Each of the four motor pods of a small drone has a step at its outer top edge, and this trim piece fills it and continues the painted skin; it carries no load beyond knocks and handling, and must never come off in flight. Taking x outward from the rotor axis and z from the middle of the pod's light, the step is a flat shelf at z 5.6, 1.2 mm thick, that begins at x 10.3, with two 1.8 mm holes at x 12.6, 5 mm to either side of the middle, and 1 mm free beneath it. The skin to be continued is 28 mm wide, lies at about z 11 at the step and falls to about z 8 at the pod's end near x 17, and 200,000 are needed a year.

Nobody needs to take this piece off, so screws would only add weight and labour. The cap is moulded in ABS with two 1.6 mm pegs. They pass through the shelf, and a hot tool melts their ends into heads 2.6 mm across and 0.6 mm high, which fit the 1 mm free below. The heads are wider than the 1.8 mm holes and cannot pull out.

The outside follows the pod's skin. The inside is hollowed to leave about 1 mm of wall at the top, the sides, the step and the outer end, because thicker plastic would draw the visible face in as it cools. The pocket is 26 mm wide for this reason; at 22 mm it would leave the sides 3 mm thick. The pegs must be tied to the skin, but a 1 mm skin bears only about 0.6 mm beneath it, and a rib of 2.4 mm would show as a sink mark. Each peg is therefore a cross of two blades that run up to the skin. They are 0.6 mm thick there, and half a degree of draft on each face thins them to just under 0.5 mm at the peg's end. The cross is 1.6 mm across where it passes through the shelf. It holds less plastic than a round peg, so to fill the head it is moulded about 3.8 mm long instead of 2.9 mm.

A gap at the step, 0.15 mm at the shelf and about 0.3 mm at the skin because both faces have draft, keeps paint and mould tolerance from jamming the joint. A notch 12 mm wide and 0.5 mm high runs along the outer lower edge. All features lie in one direction of draw.

CAD program (CadQuery, mm):

```python
"""Pod cap, drawn as fitted: its two pegs are melted down to heads below the shelf. For the mould, set staked to False, which draws the pegs straight."""

import math
import cadquery as cq

WALL = 1.2
DRAFT = 1.0
DEEP_DRAFT = 0.7
SEAM_GAP = 0.15
LEAD_IN = 0.4
POD_WAIST = -0.7
POD_HALF, POD_CROWN_HALF, POD_TIP = 14.1, 11, 16.5
POD_FLANK = [(-14.8, -10, 1), (0, -12.8, 40), (14, -8.6, 2.5), (14, 7.2), (0, 12.4, 34), (-14.8, 8.4)]
POD_CROWN = [(-17.5, -11.4, 2.4), (0, -15.3, 44), (POD_TIP, -10.4, 4), (POD_TIP, 8.4), (0, 15.4, 34), (-17.5, 10.6)]
POD_MIDDLE = [(-17.5, -11.4, 2.4), (0, -14.8, 50), (17, -11.5, 4), (17, 8.4), (0, 15.4, 34), (-17.5, 10.6)]
CAP_X, CAP_Z = 10.3, 5.6
CAP_PEGS, CAP_PEG_D, CAP_HEAD = [(12.6, 5), (12.6, -5)], 1.6, (2.6, 0.6)
CAP_BLADE, BLADE_DRAFT, CAP_PEG_AREA = 0.6, 0.5, 1.28  # thickness at the skin; mean section of the length that melts into the head


def slope(degrees):
    return math.tan(math.radians(degrees))


def turns(corners):
    """Each corner with its radius and the directions in which the outline comes and goes."""
    points = [cq.Vector(*c[:2]) for c in corners]
    for c, a, b, d in zip(corners, points[-1:] + points, points, points[1:] + points[:1]):
        yield b, c[2] if len(c) > 2 else 0, (b - a).normalized(), (d - b).normalized()


def inset(corners, by):
    """The same outline, further in."""
    hand = math.copysign(1, sum(a[0] * b[1] - a[1] * b[0] for a, b in zip(corners, corners[1:] + corners[:1])))
    out = []
    for at, r, come, go in turns(corners):
        p = at + cq.Vector(0, 0, hand).cross(come + go) * (by / (1 + come.dot(go)))
        out.append((p.x, p.y, r and max(r - math.copysign(1, hand * come.cross(go).z) * by, 0.2)))
    return out


def corner_points(corners):
    """For each corner: the start, middle and end of its arc, or the corner itself."""
    for at, r, come, go in turns(corners):
        if r:
            half = come.getAngle(go) / 2
            reach = r * math.tan(half)
            yield [at - come * reach, at + (go - come).normalized() * (r * (1 / math.cos(half) - 1)), at + go * reach]
        else:
            yield [at]


def outline(corners, y):
    """A closed wire through corners (x, z, radius); y(z) sets it in space."""
    ends = [[cq.Vector(p.x, y(p.y), p.y) for p in points] for points in corner_points(corners)]
    edges = []
    for this, following in zip(ends, ends[1:] + ends[:1]):
        if len(this) > 1:
            edges.append(cq.Edge.makeThreePointArc(*this))
        edges.append(cq.Edge.makeLine(this[-1], following[0]))
    return cq.Wire.assembleEdges(edges)


def pod(wall=0.0):
    def lean(z):
        return (z - POD_WAIST) * slope(DEEP_DRAFT)

    def section(corners, by, y):
        leaning = [
            (x - math.copysign(bool(x), x) * lean(z), z - 6 if z < 0 else z, *r)
            for x, z, *r in corners
        ]
        return outline(inset(leaning, by), y)

    def flank(s):
        return section(POD_FLANK, mitre, lambda z: s * (POD_HALF - wall - lean(z)))

    def crown(corners, s):
        return section(corners, wall, lambda z: s * (POD_CROWN_HALF - mitre))

    mitre = wall * slope(24)
    crowns = [crown(POD_CROWN, -1), crown(POD_MIDDLE, 0), crown(POD_CROWN, 1)]
    body = cq.Solid.makeLoft(crowns).fuse(
        cq.Solid.makeLoft([flank(-1), crowns[0]], True),
        cq.Solid.makeLoft([crowns[2], flank(1)], True),
    )
    return cq.Workplane(obj=body.clean())


staked = True

under, (head_d, head_h) = CAP_Z - WALL, CAP_HEAD

envelope = (
    cq.Workplane("XZ")
    .polyline([(CAP_X + SEAM_GAP, CAP_Z), (30, CAP_Z), (30, 16), (CAP_X + SEAM_GAP + 0.15, 16)])
    .close()
    .extrude(20, both=True)
)
hollow = (
    cq.Workplane("XY", origin=(CAP_X + 6.2, 0, CAP_Z - 1))
    .rect(10, 26)
    .extrude(17 - CAP_Z, taper=DRAFT)
)
part = pod().intersect(envelope).cut(pod(1).intersect(hollow))

skin = pod(0.5)
above_shelf = cq.Workplane("XY", origin=(CAP_X + 0.7, 0, CAP_Z)).box(19, 40, 14.4, centered=(False, True, False))

for x, y in CAP_PEGS:  # each peg is a cross of two blades, which run up to the skin and are wider above the shelf
    blades = [
        cq.Workplane("XY", origin=(x, y, 10)).rect(*size).extrude(-10, taper=BLADE_DRAFT)
        for size in ((5, CAP_BLADE), (CAP_BLADE, 2.4))
    ]
    for blade in blades:
        part = part.union(blade.intersect(skin).intersect(above_shelf))

    shank = cq.Workplane("XY", origin=(x, y, CAP_Z)).circle(CAP_PEG_D / 2)
    if staked:
        peg = shank.extrude(-WALL)
    else:
        tip = under - math.pi / 4 * head_d ** 2 * head_h / CAP_PEG_AREA - LEAD_IN / 4
        peg = (
            shank.extrude(tip + LEAD_IN - CAP_Z)
            .faces("<Z").workplane()
            .circle(CAP_PEG_D / 2)
            .extrude(LEAD_IN, taper=30)
        )
    for blade in blades:
        part = part.union(blade.intersect(peg))
    if staked:
        part = part.union(cq.Workplane("XY", origin=(x, y, under)).circle(head_d / 2).extrude(-head_h))

nail_notch = cq.Workplane("XY", origin=(POD_TIP - 1.5, 0, CAP_Z - 1)).box(5, 12, 1.5, centered=(False, True, False))

result = part.cut(nail_notch)
```
